- Closes the battery bay in a robot's hood, and keeps the pack pressed home onto its connector.
- Datum: the hood's flat rear face, and the pack's underside.
- The opening is 111 mm wide, from 0.3 mm below the datum to 55.5 mm above it, with 4 mm corners, in a 2.5 mm wall.
- M3 inserts lie 67 mm either side of the middle, 24 mm up. The flat face extends 76 mm either side and 4 mm below the pack's underside. Up to 7 mm above the underside, a lip 0.5 mm high narrows it to 74 mm either side.
- The pack is 108 × 54 mm and ends 5 mm inside the rear face. Its on-off switch, 12 mm across, is 37 mm to the robot's left of the middle and 27 mm up, and must be usable with the bay closed.
- The 1.7 kg pack is taken to push back with about 42 N, which is 2.5 g to the rear; a landing on the feet presses it mainly down. A fall onto the back is harder, and this figure does not cover it.
- Opened at every battery change; 50 a year.

The user removes this at each battery change, so two screws must be enough, and the part has to find its own place. A 3.5 mm outer plate, 146 × 63.5 mm, covers the opening and reaches the inserts. Behind it a raised rim enters the opening with 0.5 mm of play all round, which brings the screws close to their inserts.

The rim is 4.2 mm deep and stops 0.8 mm short of the pack. It therefore limits how far the pack can move back if the padding gives. Whether the plate and its two screws hold the pack in a fall onto the back is not yet shown: before the first delivery, tip a standing robot onto its back with a 1.7 kg dummy pack in the bay. The space inside the rim is left open for two 7 mm foam strips, squeezed to 5 mm, which press the pack home.

A 20 mm hole lets a finger reach the switch. It falls between the two strips.

PA12 printed from powder and painted needs no tool, and gives plate and rim in one piece.

The part in build123d (millimetres):

```python
"""Battery hatch. x runs to the robot's left, y to the rear and z up; the hood's rear face is at y = 82, the pack's underside at z = 162."""

import math
from build123d import *

def both_sides(points):
    return [(side * p[0], *p[1:]) for side in (1, -1) for p in points]


CLEAR = {2.5: 2.9, 3: 3.4, 4: 4.5, 5: 5.5}
TORSO_BACK = 82
HATCH_SCREWS = both_sides([(67, 186)])
BATTERY, BATTERY_Y, BATTERY_Z = (108, 146, 54), -69, 162
HATCH_T = 3.5
BATTERY_SWITCH = (37, 27)


def rounded(corners):
    """A face through corners (x, y) or (x, y, radius)."""
    spots = []
    for k, corner in enumerate(corners):
        before, here, after = (Vector(*c[:2]) for c in (corners[k - 1], corner, corners[(k + 1) % len(corners)]))
        r = corner[2] if len(corner) > 2 else 0
        a, b = (before - here).normalized(), (after - here).normalized()
        half = math.radians(a.get_angle(b)) / 2
        spots.append([here + a * (r / math.tan(half)), here + (a + b).normalized() * (r / math.sin(half) - r), here + b * (r / math.tan(half))] if r else [here])
    return closed(spots)


def closed(spots):
    """A face, looking up, from corners of one point and arcs of three, joined by lines."""
    edges = []
    for spot, following in zip(spots, spots[1:] + spots[:1]):
        if len(spot) == 3:
            edges.append(Edge.make_three_point_arc(*spot))
        edges.append(Edge.make_line(spot[-1], following[0]))
    face = Face(Wire(edges))
    return face if face.normal_at().Z > 0 else -face


def slab(face, z0, z1, mode=Mode.ADD, plane=Plane.XY):
    extrude(plane.offset(z0) * face, z1 - z0, dir=plane.z_dir, mode=mode)


def pocket(face, z0, z1, plane=Plane.XY):
    slab(face, z0, z1, Mode.SUBTRACT, plane)


def holes(points, d, z0, z1, plane=Plane.XY, mouth=0):
    """Holes from z0 to z1, with a 45 degree mouth at z0."""
    way = math.copysign(1, z1 - z0)
    entry = [(d / 2 + mouth, z0), (d / 2, z0 + way * mouth)] if mouth else [(d / 2, z0)]
    tool = Solid.revolve(Plane.XZ * rounded([(0, z0), *entry, (d / 2, z1), (0, z1)]), 360, Axis.Z)
    add([plane * Pos(x, y) * tool for x, y in points], mode=Mode.SUBTRACT)


def oblong(x0, y0, x1, y1, r=0):
    return rounded([(x0, y0, r), (x1, y0, r), (x1, y1, r), (x0, y1, r)])


FRONT = Plane.XZ  # sketches in x and z; depth runs forward, as -y

half, top = BATTERY[0] / 2, BATTERY_Z + BATTERY[2]
with BuildPart() as hatch:
    slab(oblong(-73, BATTERY_Z - 3.5, 73, top + 6, 6), -TORSO_BACK, -TORSO_BACK - HATCH_T, plane=FRONT)
    slab(oblong(-half - 1, BATTERY_Z + 0.2, half + 1, top + 1, 4), -TORSO_BACK, -BATTERY_Y - BATTERY[1] - 0.8, plane=FRONT)
    pocket(oblong(6 - half, BATTERY_Z + 6, half - 6, top - 6, 3), -TORSO_BACK, 0, FRONT)
    holes(HATCH_SCREWS, CLEAR[3], -TORSO_BACK, -90, FRONT)
    holes([(BATTERY_SWITCH[0], BATTERY_Z + BATTERY_SWITCH[1])], 20, -TORSO_BACK, -90, FRONT)  # a finger reaches the pack's switch

result = hatch.part
```
